- Anchors a harness where it passes through a circuit board in a robot joint, so that the twist beyond does not reach the plugs.
- Board: 1.6 mm thick, with a plain hole of Ø22.
- Harness: two 2.7 mm wires, one 2.8 mm data cable and one 1.4 mm coax, with their centres at the corners of a 3.2 mm square in the middle of the hole.
- The cables already carry their plugs, so they cannot be threaded through small holes.
- Under the board, a turning tube ends 1.05 mm from its face.
- Fitted and removed by hand, without tools; 800 a year.

With the plugs already on, the cables have to enter from the side. The grip is therefore a soft bush with four holes, each opened to the rim by a 0.6 mm slit. It is laid round the harness and then pressed into the board.

The board does the clamping. The waist is Ø22.5 in a Ø22 hole, so the hole squeezes the bush and closes the slits. Each hole is 0.4 mm smaller than its cable, which gives grip without a tie.

Lips of Ø23.8 hold it on both faces of the board; their outer edges are bevelled so that they fold through the hole. They are 0.5 mm thick and so clear the turning tube by 0.55 mm. Lips of 0.9 mm would clear it by 0.15 mm, which is too little: a board that is 10% thin lets the bush sink by 0.16 mm, and a moulded lip varies by about as much, so the tube could rub on it. With 0.5 mm, over 0.2 mm is left when both come together. NBR is compression-moulded, parted on a lip, and is soft enough to strip off the plate.

The model, in CadQuery:

```python
"""Large cable grip. It snaps into the hole of a drive board, which closes its slits on the harness."""

import cadquery as cq

BOARD_THICKNESS = 1.6
GRIP = dict(lip=0.5, rim=0.9, oversize=0.5, slit=0.6, bite=0.4)  # split rubber bush that holds the harness; its thin lip stays clear of the turning tube
WIRE_PITCH, DATA_CABLE, VIDEO_CABLE = 3.2, 2.8, 1.4
STRANDS = {"plus": (1, 1), "minus": (1, -1), "data": (-1, -1), "video": (-1, 1)}  # their corners in the harness

LARGE = dict(tube_bore=22, power_wire=2.7)  # J1 and J2


def revolved(outline):
    """A solid from (radius, z) corners."""
    return cq.Workplane("XZ").polyline(outline).close().revolve(360, (0, 0, 0), (0, 1, 0))


def strand_size(m, strand):
    return {"data": DATA_CABLE, "video": VIDEO_CABLE}.get(strand, m["power_wire"])


def strand_spot(strand):
    x, y = STRANDS[strand]
    return x * WIRE_PITCH / 2, y * WIRE_PITCH / 2


def strand_slits(m, strands, length, height):
    """A tight hole for each strand, and a slit through which it is laid in."""
    slits = cq.Workplane("XY")
    for strand in strands:
        x, y = strand_spot(strand)
        side = STRANDS[strand][1]
        slits = (
            slits
            .union(cq.Workplane("XY").center(x, y)
                   .circle((strand_size(m, strand) - GRIP["bite"]) / 2).extrude(height, both=True))
            .union(cq.Workplane("XY").center(x, y + side * length / 2)
                   .rect(GRIP["slit"], length).extrude(height, both=True))
        )
    return slits


m = LARGE

waist, rim, top = m["tube_bore"] / 2 + GRIP["oversize"] / 2, m["tube_bore"] / 2 + GRIP["rim"], BOARD_THICKNESS + GRIP["lip"]
half = [(0, -GRIP["lip"]), (waist, -GRIP["lip"]), (rim, -0.3), (rim, 0), (waist, 0)]
grip = revolved(half + [(r, BOARD_THICKNESS - z) for r, z in half[::-1]])
grip = grip.cut(strand_slits(m, STRANDS, rim, top))

result = grip
```
